Design the top terminal of one high-voltage bushing on a pole transformer: it joins the bushing's M12 stem to a 50 mm² overhead jumper and to a surge arrester's 25 mm² lead. From the terminal's underside, the stem reaches 14 mm up; the gasket lies in a 26 mm recess in the porcelain's 36 mm rim, and a 5 mm peg, 15.5 mm from the axis and 120° round from the jumper, enters a notch in that rim so that the jumper can't turn the terminal. The jumper's clamp has an M12 stud 15 mm long with a 19 mm shoulder and leaves at 12° above level, the arrester's lead comes from straight above with a ferrule for a 7 mm hole, and 500 terminals a year carry 5 A in rain at -25 to +40 °C.

Three conductors meet here, so the cap is one piece of brass, turned from 38 mm hexagon bar and then drilled and tapped.

The hexagon takes the spanner and covers the 36 mm rim. The peg's hole lies in the hexagon, toward one of its corners, as it would break out of a 32 mm round like the body above. The stem's thread is 17 mm deep, 3 mm more than the stem needs, so the stem doesn't bottom. With its peg in the notch the cap can't be screwed down onto its gasket; the nut at the stem's lower end, inside the tank, draws it down.

The clamp's axis crosses the stem's 31 mm up, which leaves about 2.4 mm of brass between the two drilled holes. A 20 mm spot face gives its shoulder a flat seat on the round body.

On top, a 17 mm stub has a socket 7 mm wide and 20 mm deep. Its 5 mm wall holds the threads of two M5 set screws, 8 mm apart. The socket opens upward and would fill with rain, so a 2.5 mm weep hole drains it near the floor.

CAD program (CadQuery, mm):

```python
"""Branch cap. It has a socket with two set screws and a weep hole for the arrester lead."""

from math import copysign, cos, radians, sin, sqrt, tan
import cadquery as cq

PITCH = {5: 0.8, 6: 1, 8: 1.25, 10: 1.5, 12: 1.75}
DRILL_POINT = 140
JIG_POINT = 118
PEG_D = 5
PEG_L = 12
PEG_OUT = 3.5
PEG_R = 15.5
PEG_TURN = 120
STEM_D = 12
STEM_IN_CAP = 14
STEM_TAPPED = STEM_IN_CAP + 3
CAP_AF, CAP_HEX_H, CAP_D, CAP_H, CAP_PIVOT, CAP_FACE = 38, 20, 32, 42, 31, 12
CAP_SEAT_D = 20
BIG_RISE = 12
CLAMP_STUD = 15
WEEP_D = 2.5
BRANCH_SCREWS = ((90, 55), (90, 63))
BRANCH_D, BRANCH_TOP, BRANCH_BORE, BRANCH_FLOOR = 17, 68, 7, 48
CLAMP_TAPPED = CLAMP_STUD + 3


def polar(r, angle, z=0):
    return cq.Vector(r * cos(radians(angle)), r * sin(radians(angle)), z)


def aimed(turn, rise):
    return polar(cos(radians(rise)), turn, sin(radians(rise)))


def radial_hole(d, turn, z):
    """A drill from the Z axis out through the side of the branch."""
    plane = cq.Plane(origin=(0, 0, z), xDir=polar(1, turn + 90), normal=polar(1, turn))
    return cq.Workplane(plane).circle(d / 2).extrude(BRANCH_D)


def turned(points):
    """A section revolved about Z, from corners (r, z)."""
    return cq.Workplane("XZ").polyline(points).close().revolve(360, (0, 0, 0), (0, 1, 0))


def hexagon(af, height):
    """A hexagon with both ends chamfered at 30 degrees."""
    point = af / sqrt(3) + 0.1
    drop = (point - af / 2) * tan(radians(30))
    face = af / 2 - 0.1
    ends = turned([(0, 0), (face, 0), (point, drop), (point, height - drop), (face, height), (0, height)])
    return cq.Workplane("XY").polygon(6, 2 * af / sqrt(3)).extrude(height).intersect(ends)


def tap_drill(d, pitch):
    return round(d - pitch, 1)


def drilled(d, mouth, floor, point=DRILL_POINT):
    """Corners of a blind hole, from its mouth to the drill's point."""
    return [(d / 2, mouth), (d / 2, floor), (0, floor + copysign(d / 2 / tan(radians(point / 2)), floor - mouth))]


def tapped(d, mouth, floor):
    """Corners of a blind thread, drilled two pitches deeper than it is tapped."""
    pitch = PITCH[d]
    return [(d / 2, mouth), (d / 2, floor), *drilled(tap_drill(d, pitch), floor, floor + copysign(2 * pitch, floor - mouth))]


def blind_thread(d, mouth, floor):
    return turned([(0, mouth), *tapped(d, mouth, floor)])


# Where a line clamp seats on its cap.
BIG_PORT = cq.Plane(
    origin=cq.Vector(0, 0, CAP_PIVOT) + aimed(0, BIG_RISE) * CAP_FACE,
    xDir=(0, 1, 0),
    normal=aimed(0, BIG_RISE),
)


def terminal_cap():
    return (
        cq.Workplane("XY")
        .circle(CAP_D / 2)
        .extrude(CAP_H)
        .edges(">Z")
        .fillet(5)
        .union(hexagon(CAP_AF, CAP_HEX_H))
        .cut(blind_thread(STEM_D, 0, STEM_TAPPED))
    )


def pegged_cap():
    hole = turned([(0, 0), *drilled(PEG_D, 0, PEG_L - PEG_OUT, JIG_POINT)])
    return terminal_cap().cut(hole.translate(polar(PEG_R, PEG_TURN)))


def make_large_cap():
    port = blind_thread(STEM_D, 0, -CLAMP_TAPPED).val().moved(BIG_PORT.location)
    seat = cq.Workplane(BIG_PORT).circle(CAP_SEAT_D / 2).extrude(CAP_FACE)
    return pegged_cap().cut(seat).cut(cq.Workplane(obj=port))


branch = (
    cq.Workplane("XY", origin=(0, 0, CAP_H))
    .circle(BRANCH_D / 2)
    .extrude(BRANCH_TOP - CAP_H)
    .edges(">Z")
    .fillet(1)
    .cut(turned([(0, BRANCH_TOP), *drilled(BRANCH_BORE, BRANCH_TOP, BRANCH_FLOOR)]))
)
for turn, z in BRANCH_SCREWS:
    branch = branch.cut(radial_hole(5, turn, z))
branch = branch.cut(radial_hole(WEEP_D, -90, BRANCH_FLOOR + 1))

result = make_large_cap().union(branch)
```
